Design the large cylinder tube of a cryopump's cold head. A displacer moves 25 mm up and down in it, dry, with a plastic seal that needs a smooth 80 mm bore.

The upper end sits 7 mm deep in a flange at room temperature. The lower end sits 42 mm deep in a copper block at 80 K. The ledges on which the two ends rest are 171 mm apart, so 122 mm of tube is free between them. Both sockets will be turned to your outside diameter, and both joints are permanent and helium-tight.

Inside is helium at up to 25 bar; outside is a vacuum of 1e-9 mbar. The 80 K stage has only about 20 W to spare, so heat coming down the wall counts directly against the pump. We build 300 pumps a year with one tube each, and have little money for special tooling.

The wall must be thick enough for 25 bar and thin enough to keep heat out. At 1.2 mm the hoop stress is 2.5 × 81.2 / 2.4 = 85 MPa, which stainless 304 carries. It is also a poor conductor: 306 mm² × 12.3 W/m·K × 220 K / 122 mm gives about 7 W. Twice the wall would leak 7 W more, a third of what the stage has to spare.

The yearly need is 300 × 171 mm = 51 m, too little for a specially drawn size. The tube is therefore bored and turned from standard 3-inch schedule 40 pipe, 88.9 mm outside with a 5.5 mm wall, which has metal to remove on both sides.

It is a plain tube of 82.4 mm outside, 79.8 mm bore and 171 mm length. Without shoulders it slides into both sockets for furnace brazing, and the ledges there set its position. The bore is honed after brazing, together with the flange, because the heat may distort so thin a wall and the seal needs it round and smooth. A tube bored to the finished 80 mm would leave nothing to hone. This one goes into the furnace at 79.8 mm, with a wall of 1.3 mm; honing takes the last 0.2 mm of the bore and leaves the 1.2 mm wall reckoned above. The flange's designer is asked to bore the flange to 79.8 mm too, so that both clean up together.

CAD program (OpenSCAD, mm):

```openscad
// First tube.

$fn = 192;

SHIP_T = 5;
BOLT_HEAD = 5.3;
SHIP_WASHER = 1.5;
FACE_Z = BOLT_HEAD + SHIP_WASHER + SHIP_T;
VESSEL_H = 270;
BASE_Z = FACE_Z + VESSEL_H;
NECK_RISE = 100;
HEAD_T = 11;
NECK_Z = BASE_Z + NECK_RISE;
BORE_1 = 80;
HONING = 0.2;  // left in the bore until after brazing
TUBE_1 = 82.4;
STAGE_1 = 178;
FOOT_Z = NECK_Z + HEAD_T;
COLD_1 = FOOT_Z - STAGE_1;
WARM_SOCKET = 4;
TUBE_1_L = NECK_Z + WARM_SOCKET - COLD_1;
eps = 0.01;

module disc(d, z0, z1) {
    translate([0, 0, z0])
        cylinder(d = d, h = z1 - z0);
}

module bore(d, z0, z1) {
    disc(d, z0 - eps, z1 + eps);
}

d = TUBE_1;
inside = BORE_1 - HONING;  // honed to BORE_1 in one with the flange
length = TUBE_1_L;

difference() {
    disc(d, 0, length);
    bore(inside, 0, length);
}
```
